Two of these stand at the back of a delivery robot's cabinet and hold its roof 677 mm above its floor plate. Measured from the middle of the upright's inner face, floor and roof each have two holes for M5 screws, 5 mm outward and 15 mm to either side. A shelf flange lies against the inner face and is held by one M4 screw from outside, 313 mm above the foot. The goods bay is just inside that face, so nothing may stand proud of it. Outward there are 32 mm to the side cover's ribs, and another bracket starts 25 mm ahead of the centre. Each upright carries up to 150 N down, and a quarter of a 100 N push at the roof, forward or back.

The inner face has to be flat and the screws enter at the ends, which suggests a channel that opens outward. The web is 40 mm wide and 4 mm thick, and its flanges reach 18 mm out, well inside the 32 mm available.

In each inner corner the section thickens to a 10 × 10 mm block around the M5 screw, with 2.5 mm of metal beside the thread. The ends are tapped 11 mm deep, so no corner brackets are needed.

Taken as a free cantilever, 25 N at 677 mm gives 17 N m. At the threaded ends the section modulus is about 3,100 mm³, so the stress is only 5.5 MPa.

It is sawn from a 6063-T6 extrusion, drilled 4.5 mm for the shelf screw and anodised. The section is symmetrical, and the same bar serves left and right.

CAD program (CadQuery, mm):

```python
"""Rear upright."""

import cadquery as cq

wall = 3
sides = (-1, 1)
clear = {3: 3.4, 4: 4.5, 5: 5.5, 6: 6.6}  # ISO 273 medium
coarse = {3: 0.5, 4: 0.7, 5: 0.8, 6: 1}  # ISO 261 pitches
medium = 3
sill_top = 272
floor_z = sill_top - wall - medium
floor_top = floor_z + medium
shelf_screw_z = 582
roof_z = 946
upright_x = 167
upright_web = 4
port_x = 172
upright_l = roof_z - floor_top
rear_port_y = 15
port_thread = (11, 14)


def blind_thread(d, tapped, drilled):
    """Tapped blind hole up from the origin, ending in its drill's point."""
    core = (d - coarse[d]) / 2
    return (
        cq.Workplane("XZ")
        .polyline([
            (0, 0),
            (d / 2, 0),
            (d / 2, tapped),
            (core, tapped),
            (core, drilled),
            (0, drilled + 0.6 * core),
        ])
        .close()
        .revolve(360, (0, 0), (0, 1))
    )


def make_rear_upright():
    """An extruded channel with a screw port in each corner."""
    half = rear_port_y + 5
    section = [
        (0, half),
        (18, half),
        (18, half - upright_web),
        (10, half - upright_web),
        (10, half - 10),
        (upright_web, half - 10),
    ]
    upright = (
        cq.Workplane("XY")
        .polyline(section + [(x, -y) for x, y in reversed(section)])
        .close()
        .extrude(upright_l)
        .edges("|Z")
        .fillet(0.8)
    )

    port = blind_thread(5, *port_thread)
    for s in sides:
        lower = port.translate((port_x - upright_x, s * rear_port_y, 0))
        upper = lower.mirror("XY", (0, 0, upright_l / 2))
        upright = upright.cut(lower).cut(upper)

    shelf_screw = (
        cq.Workplane("YZ", origin=(0, 0, shelf_screw_z - floor_top))
        .circle(clear[4] / 2)
        .extrude(5, both=True)
    )
    return upright.cut(shelf_screw)


result = make_rear_upright()
```
